Design the bar that shares out one pole of a drone's 48 V battery. Each drone has two, so 10,000 a year are needed.

Positions are along the bar from its middle, in mm.
- Battery leads arrive at ±26. Each brings about 120 A in hover and 340 A for seconds.
- Rotor leads leave at ±13 and ±39, each taking up to 170 A for seconds. A feed of 15 A leaves at 0.
- Each lead has a lug 10 wide for an M5 stud. The studs are headed, with a 5.08 knurl that must bite into the bar.
- The bar rests on two plastic posts at ±53, each with a pilot hole for a 2.9 screw.
- The other pole's bar lies parallel, 22 away between centre lines. Keep at least 5 of air between them.
- The closed bay is 155 wide inside. It can be damp.

The order of the leads keeps the bar small. Each battery lead stands between two rotor leads, so its current splits at once and no section carries much more than one rotor's 170 A plus half the feed. At a stud hole a bar of 16 x 3 mm has (16 - 5) x 3 = 33 mm² left, or about 5.4 A/mm² for seconds.

Copper is chosen for its conductivity, and tin keeps the lug faces from tarnishing in damp air. A width of 16 mm leaves 6 mm of air to the other pole.

Seven 5 mm holes at 13 mm pitch grip the studs' knurls. Two 3.4 mm holes at ±53 take the screws, and a length of 120 mm leaves 5.3 mm of metal beyond them. All holes are wider than the 3 mm thickness, so at 10,000 a year one compound die blanks and pierces the flat bar.

The model, in build123d:

```python
"""Busbar."""

from build123d import *

BOTH = (-1, 1)
BUSBAR = (120, 16, 3)
BUSBAR_SCREW = 53
STUD_PITCH = 13


def rect(w, h, r=0.0, at=(0, 0), turn=0):
    with BuildSketch() as s, Locations(at):
        RectangleRounded(w, h, r, rotation=turn) if r else Rectangle(w, h, rotation=turn)
    return s.sketch


def discs(d, *places):
    with BuildSketch() as s, Locations(*(places or [(0, 0)])):
        Circle(d / 2)
    return s.sketch


def flat_piece(sketch, thickness, *windows):
    with BuildPart() as p:
        extrude(sketch, thickness, dir=(0, 0, 1))
        for window in windows:
            extrude(window, thickness, dir=(0, 0, 1), mode=Mode.SUBTRACT)
    return p.part


result = flat_piece(rect(*BUSBAR[:2], 2), BUSBAR[2], discs(3.4, *[(s * BUSBAR_SCREW, 0) for s in BOTH]), discs(5, *[(k * STUD_PITCH, 0) for k in range(-3, 4)]))
```
